- Job: carry liquid or gas between a soft tube and a female luer, sealing both, with a finger hold between them.
- Datum: the stop face of an optional lock ring, on the common axis.
- Toward the luer: root up to 5.5 mm across for 2.1 mm; 4.8 mm ring seat to a 5.3 mm retaining edge at 4.1 mm; luer tip at 13.6 mm.
- Two opposite ring keys: 1.3 mm long, 1.4 to 1.0 mm wide, reaching 3.4 to 2.8 mm off the axis.
- Male luer: 6% taper, tip 3.925 to 3.990 mm, length at least 7.5 mm, bore at most 2.9 mm. Sockets seat up to 6.8 mm in.
- Other end: tube of 1.59 mm bore, pulled with 30 N.
- Loads: 24 N luer pull, 55 N mm twist, 18 bar proof; above 3.3 bar only with the lock ring on and the tube clamped.
- Water, 100 ml/min, 5 kPa loss at most.
- Ethanol, bleach; -23 to 66 °C.
- 1,000,000 a year.

Both ends seal on a cone, so neither cone may carry a seam. I mould the body in medical polypropylene, which stands ethanol and bleach, in a tool that opens along the axis. Two side slides form the shank, grip and neck.

The luer is 3.96 mm at the tip and 8.4 mm long, so the deepest socket stays clear of the ramp. At the tube end, flow needs a 1.0 mm bore and the tube admits a 1.6 mm nose, which leaves a 0.3 mm wall. A 2.5 mm crest allows a 2.0 mm shank with 0.46 mm of wall; at 30 N that carries 13.5 MPa.

The grip is 11.1 mm across six ribs, so the twist asks 5 N of each finger. Two rear pockets core it to walls of 0.9 to 1.7 mm, with a web left under each key. The bore narrows one way, from 2.5 mm at the luer, so a single pin draws out.

The part in CadQuery (millimetres):

```python
"""Body along X, luer toward +X: the grip's front face is at x = 0, the ring's stop face (the brief's datum) at x = GRIP_L."""

from math import radians, tan
import cadquery as cq

NOSE_D, NOSE_R = 1.6, 0.15
CREST_D, BARB_L = 2.5, 2.7
SHANK_D, SHANK_L = 2.0, 2.3
SHANK_FLARE, SHANK_FLARE_L = 16, 1.0
SHOULDER_R = 0.15  # blend behind the crest
GRIP_D, GRIP_CORE_D, GRIP_L, GRIP_EDGE_R = 11.1, 10, 3.2, 0.1
RIBS, RIB_FLANK, RIB_TWIST = 6, 35, 4
RIB_FOOT_D, RIB_FOOT_W, RIB_H = 9.5, 2.6, 1
RIB_TOP_R, RIB_ROOT_R = 0.2, 1
FACE_DRAFT = 1
GATE_FLAT_L, GATE_FLAT_SUNK, GATE_FLAT_RAMP = 1.8, 0.1, 20  # the gate is cut off below the far rib's crest
HUB_D, POCKET_D, FRONT_WALL, WEB_W = 5.6, 8.2, 1.4, 1.6
POCKET_DRAFT, POCKET_CORNER_R, POCKET_FLOOR_R = 1, 0.5, 0.4
NECK_D, NECK_L = 4.8, 4.1
NECK_FLARE, NECK_FLARE_L = 10, 1.8
BEAD_D, BEAD_L, BEAD_R, RAMP_L = 5.3, 0.4, 0.15, 0.7
LUG_L, LUG_END_W, LUG_END_H, LUG_ROOT_W, LUG_ROOT_H = 1.3, 1.0, 2.8, 1.4, 3.4
LUG_DRAFT = 3
LUER_TIP_D, LUER_TAPER, LUER_L, LUER_TIP_R = 3.96, 0.06, 8.4, 0.2
NOSE_BORE = 1.0
SHANK_BORE, FUNNEL_D, FUNNEL_L, LUER_BORE = 1.1, 2.2, 1.6, 2.5
ROOT_R, RAMP_R, FLARE_R, LUG_R = 0.3, 0.6, 3, 0.1
CREST_X = -SHANK_L
NOSE_X = CREST_X - BARB_L
BEAD_X = GRIP_L + NECK_L
RAMP_X = BEAD_X + BEAD_L
LUER_X = RAMP_X + RAMP_L
TIP_X = LUER_X + LUER_L
FACE_LEAN = GRIP_D * tan(radians(FACE_DRAFT))


def grip_section():
    """The grip's outline: a round core and blended ribs."""
    foot = RIB_FOOT_W / 2
    top = foot - RIB_H * tan(radians(RIB_FLANK))
    section = (
        cq.Sketch()
        .circle(GRIP_CORE_D / 2)
        .parray(RIB_FOOT_D / 2, 0, 360, RIBS)
        .polygon([(0, -foot), (RIB_H, -top), (RIB_H, top), (0, foot), (0, -foot)])
        .reset()
        .circle(GRIP_D / 2, mode="i")
        .clean()
    )
    for d, radius in ((GRIP_CORE_D, RIB_ROOT_R), (GRIP_D, RIB_TOP_R)):
        section = (
            section.reset()
            .vertices()
            .filter(lambda v: abs(v.Center().Length - d / 2) < 0.01 and abs(v.Center().y) > 0.01)
            .fillet(radius)
        )
    return section.reset()


def grip_faces():
    """An oversize disc between the grip's two drafted faces."""
    return (
        cq.Workplane("XY")
        .polyline([(0, 0), (GRIP_L, 0), (GRIP_L - FACE_LEAN, GRIP_D), (FACE_LEAN, GRIP_D)])
        .close()
        .revolve(360, (0, 0, 0), (1, 0, 0))
    )


def grip_pockets():
    """The room of the two pockets in the grip's rear face."""
    mouths = (
        cq.Sketch()
        .circle(POCKET_D / 2)
        .circle(HUB_D / 2, mode="s")
        .rect(GRIP_D, WEB_W, mode="s")
        .vertices()
        .fillet(POCKET_CORNER_R)
        .reset()
    )
    return (
        cq.Workplane("ZY", origin=(GRIP_L, 0, 0))
        .placeSketch(mouths)
        .extrude(GRIP_L - FRONT_WALL, taper=POCKET_DRAFT)
        .faces("<X")
        .edges()
        .fillet(POCKET_FLOOR_R)
    )


def key_lug():
    """A wedge with rounded edges, from the axis up."""
    sections = []
    for x, width, height in ((GRIP_L - FACE_LEAN, LUG_ROOT_W, LUG_ROOT_H), (GRIP_L + LUG_L, LUG_END_W, LUG_END_H)):
        top = width / 2
        foot = top + height * tan(radians(LUG_DRAFT))
        sections.append(
            cq.Wire.makePolygon(
                [cq.Vector(x, -foot, 0), cq.Vector(x, foot, 0), cq.Vector(x, top, height), cq.Vector(x, -top, height)],
                close=True,
            )
        )
    return cq.Workplane(obj=cq.Solid.makeLoft(sections, True)).edges().fillet(LUG_R)


def stem_section():
    """Half the section of the round stem, from the barb's nose to the luer's tip."""
    corners = [  # x, diameter, corner radius
        (NOSE_X, 0, 0),
        (NOSE_X, NOSE_D, NOSE_R),
        (CREST_X, CREST_D, 0),
        (CREST_X, SHANK_D, SHOULDER_R),
        (-SHANK_FLARE_L, SHANK_D, FLARE_R),
        (GRIP_L / 2, SHANK_D + 2 * (SHANK_FLARE_L + GRIP_L / 2) * tan(radians(SHANK_FLARE)), 0),
        (GRIP_L / 2, NECK_D + 2 * (NECK_FLARE_L + GRIP_L / 2) * tan(radians(NECK_FLARE)), 0),
        (GRIP_L + NECK_FLARE_L, NECK_D, FLARE_R),
        (BEAD_X, NECK_D, 0),
        (BEAD_X, BEAD_D, BEAD_R),
        (RAMP_X, BEAD_D, RAMP_R),
        (LUER_X, LUER_TIP_D + LUER_TAPER * LUER_L, RAMP_R),
        (TIP_X, LUER_TIP_D, LUER_TIP_R),
        (TIP_X, 0, 0),
    ]
    points = [(x, d / 2) for x, d, _ in reversed(corners)]
    section = cq.Sketch().polygon(points + points[:1])
    for x, d, radius in corners:
        if radius:
            section = (
                section.reset()
                .vertices(cq.selectors.NearestToPointSelector((x, d / 2, 0)))
                .fillet(radius)
            )
    return section.reset()


outline, stem = grip_section(), stem_section()
faces, pockets, lug = grip_faces(), grip_pockets(), key_lug()

# Grip: its outline turns from front to back, its faces are drafted and its rims rounded
body = (
    cq.Workplane("YZ")
    .placeSketch(
        outline.moved(cq.Location(cq.Vector(0, 0, 0), cq.Vector(0, 0, 1), RIB_TWIST / 2)),
        outline.moved(cq.Location(cq.Vector(0, 0, GRIP_L), cq.Vector(0, 0, 1), -RIB_TWIST / 2)),
    )
    .loft(ruled=True)
    .intersect(faces)
)
body = body.edges("%BSPLINE").filter(lambda e: e.BoundingBox().xlen < GRIP_L / 2).fillet(GRIP_EDGE_R)

# Barb, shank, neck, bead and luer cone; the shank blends into the grip
body = body.union(cq.Workplane("XY").placeSketch(stem).revolve(360, (0, 0, 0), (1, 0, 0)))
body = body.edges("%CIRCLE").edges(cq.selectors.NearestToPointSelector((0, 0, 0))).fillet(ROOT_R)

# Key lugs above and below the neck
body = body.union(lug).union(lug.mirror("XY"))

# Sunk flat for the gate, across the far rib
flat_top = GATE_FLAT_L / 2
flat_floor = flat_top - GATE_FLAT_SUNK / tan(radians(GATE_FLAT_RAMP))
gate_flat = (
    cq.Workplane("XY", origin=(GRIP_L / 2, GRIP_D / 2, 0))
    .polyline([(-flat_top, 0), (-flat_floor, -GATE_FLAT_SUNK), (flat_floor, -GATE_FLAT_SUNK), (flat_top, 0)])
    .close()
    .extrude(RIB_FOOT_W, both=True)
)
body = body.cut(gate_flat)

# Pockets and bore
bore = (
    cq.Workplane("XY")
    .polyline(
        [
            (NOSE_X, 0),
            (TIP_X, 0),
            (TIP_X, LUER_BORE / 2),
            (FUNNEL_L, FUNNEL_D / 2),
            (0, SHANK_BORE / 2),
            (NOSE_X, NOSE_BORE / 2),
        ]
    )
    .close()
    .revolve(360, (0, 0, 0), (1, 0, 0))
)
body = body.cut(pockets).cut(bore)

result = body
```
